This is the arm between a drone's fold hinge and its motor. Datum: fold axis; x outward, z up, mm.

- Hinge: 5 mm bolt at (0, 0), between washers 22 apart. A stop bar touches the top at x = 58, z = 11.
- Latch: two 4 mm pins, one each side, slide from x = 78.5 to 87 at z = -2 and bear on the arm above them.
- A latch guide, 19.6 square, fills the inside to x = 118; 2.9 mm side screws at (113, -2).
- Motor seat: a 19.7 square plug enters 47 deep and stops on the arm's end at x = 310. M3 side screws at x = 267 and 289, z = -2; M3 from below at x = 267 and 305.
- Inside, on the right wall: a controller, 46 x 9 x 16, at x = 182, two M3 screws 32 apart. It needs cooling air.
- Loads: 24 N up at x = 335; 67 N down at x = 300.
- 200 a year.

The washers set 22 mm outside and the plug needs 20 mm inside, which is stock square tube with a 1 mm wall. In 6061-T6 it is sawn to 317 mm, milled and anodised. It starts 7 mm behind the fold axis, so there is metal all round the hinge hole.

The handling load governs: 67 N x 220 mm = 14.7 N m at the latch. The latch slots are 4.2 mm high and lie near mid-height, where bending stress is low, so they cost little: about 28 MPa against a yield near 276. Their upper edges carry the pins.

Fourteen 4.5 mm holes along the underside, in rows of eight and six, let air to the controller. Even with one of them in the bottom wall the stress over the section, about 24 MPa, stays below that at the latch; at the hole's edge it peaks near 60 MPa, still far below yield. Their rims are broken by 0.3 mm, since a hand grips the arm here. The screw holes are plain 3.2 mm clearance, because a 1 mm wall is too thin for useful threads.

The model, in CadQuery:

```python
"""End boom."""

import cadquery as cq

END_REACH = 335
TAPPING_CLEAR = 3.2
SHOULDER = 3.98
BOOM, BOOM_WALL, BOOM_R, BOOM_TAIL, BOOM_SHORT = 22, 1, 1.5, 7, 25
BORE = BOOM - 2 * BOOM_WALL
PIVOT_D = 5
LATCH_X = 80
LATCH_Z = -2
LATCH_TRAVEL = 7
SLOT_W = 4.2
LATCH_RESERVE = 1.5  # the pins can go so much further inward than LATCH_X, where they lock, to take up play or wear
SLOT_Z = LATCH_Z - (SLOT_W - SHOULDER) / 2  # the pins bear on the slots' upper edge
SOCKET_SIDE_SCREW = 113
VENT_D, VENT_BREAK, VENT_PITCH, VENT_ROWS = 4.5, 0.3, 9, ((130, 8), (214, 6))
VENTS = [x + VENT_PITCH * k for x, count in VENT_ROWS for k in range(count)]
ESC_X = 182
ESC_SCREWS = 32
TIP_SCREWS, TIP_SCREW_Z, TIP_BOLTS = (21, 43), -2, (5, 43)  # back from the boom's end: through its sides, and from below, into the motor seat


def latch_slot(width):
    return (
        cq.Workplane("XZ")
        .center(LATCH_X + (LATCH_TRAVEL - LATCH_RESERVE) / 2, SLOT_Z)
        .slot2D(LATCH_TRAVEL + LATCH_RESERVE + width, width)
    )


def square_bar(side, radius, length):
    return (
        cq.Workplane("YZ", origin=(-BOOM_TAIL, 0, 0))
        .rect(side, side)
        .extrude(length)
        .edges("|X")
        .fillet(radius)
    )


reach = END_REACH

end = reach - BOOM_SHORT
side_screws = [(SOCKET_SIDE_SCREW, LATCH_Z)] + [(end - x, TIP_SCREW_Z) for x in TIP_SCREWS]
esc_screws = [(ESC_X + s * ESC_SCREWS / 2, 0) for s in (1, -1)]
underside = cq.Workplane(cq.Plane(origin=(0, 0, -BOOM / 2), xDir=(1, 0, 0), normal=(0, 0, -1)))

tube = (
    square_bar(BOOM, BOOM_R, BOOM_TAIL + end)
    .cut(square_bar(BORE, BOOM_R - BOOM_WALL, BOOM_TAIL + end))
    .cut(latch_slot(SLOT_W).extrude(BOOM, both=True))
    .cut(cq.Workplane("XZ").circle(PIVOT_D / 2).extrude(BOOM, both=True))
    .cut(cq.Workplane("XZ").pushPoints(side_screws).circle(TAPPING_CLEAR / 2).extrude(BOOM, both=True))
    .cut(cq.Workplane("XZ").pushPoints(esc_screws).circle(TAPPING_CLEAR / 2).extrude(BOOM))
    # cooling air for the controller; the rims are broken, as a hand grips the boom here
    .copyWorkplane(underside)
    .pushPoints([(x, 0) for x in VENTS])
    .cskHole(VENT_D, VENT_D + 2 * VENT_BREAK, 90, depth=BOOM / 2)
    .cut(cq.Workplane("XY").pushPoints([(end - x, 0) for x in TIP_BOLTS]).circle(TAPPING_CLEAR / 2).extrude(-BOOM))
)

result = tube
```
